A cross drilling in our spray gun's body links two air valves, and its open end at the top has to be closed for good.

The body is anodised aluminium 6061-T6. The drilling is 5 mm in diameter. Its mouth is counterbored to 6.0 mm, 3.4 mm deep from the datum, a plane square to the drilling at its mouth. Round the hole the body's crowned surface runs from 0.05 mm below that plane to 0.4 mm above it. Nothing may stand above that surface, because a hand wipes over it. The metal round the hole is several millimetres thick.

Air below it reaches 12 bar. The gun is used from 0 to 40 °C and washed with solvent. The closure is never opened again and should not show. 20,000 guns a year have one each.

At 12 bar the air pushes with 1.2 × π/4 × 6² = 34 N. A plain pressed plug holds far more than that and needs no thread or sealant.

I turn it from the body's own alloy, 6061. It expands with the body, so the fit stays the same from 0 to 40 °C, and when anodised alike it hardly shows.

The diameter is 6.03 mm. An interference of 0.03 mm gives up to E·δ/2d = 172 MPa on the bore. With friction of 0.1 over 47 mm² it holds about 800 N at best, so a looser fit within tolerance still has ample reserve.

The first 0.8 mm tapers to 5.63 mm, so the plug starts straight and does not shave the bore. It is pressed down to the counterbore's shoulder, which sets its depth. At 3.3 mm long it ends 0.1 mm below the datum, which is 0.05 to 0.5 mm below the surface round it.

The part in CadQuery (millimetres):

```python
"""Port plug. z = 0 is its inner end, on the counterbore's shoulder 3.4 mm below the datum; +z points out of the mouth."""

import cadquery as cq

PRESS = 0.03
LEAD_IN = (0.4, 1.2)
PLUG_SEAT = (6, 3.4, 180)
PLUG_L = 3.3

d = PLUG_SEAT[0] + PRESS
plug = (
    cq.Workplane("XZ")
    .polyline([
        (0, 0),
        ((d - LEAD_IN[0]) / 2, 0),
        (d / 2, 0.8),
        (d / 2, PLUG_L),
        (0, PLUG_L),
    ])
    .close()
    .revolve(360, (0, 0, 0), (0, 1, 0))
)

result = plug
```
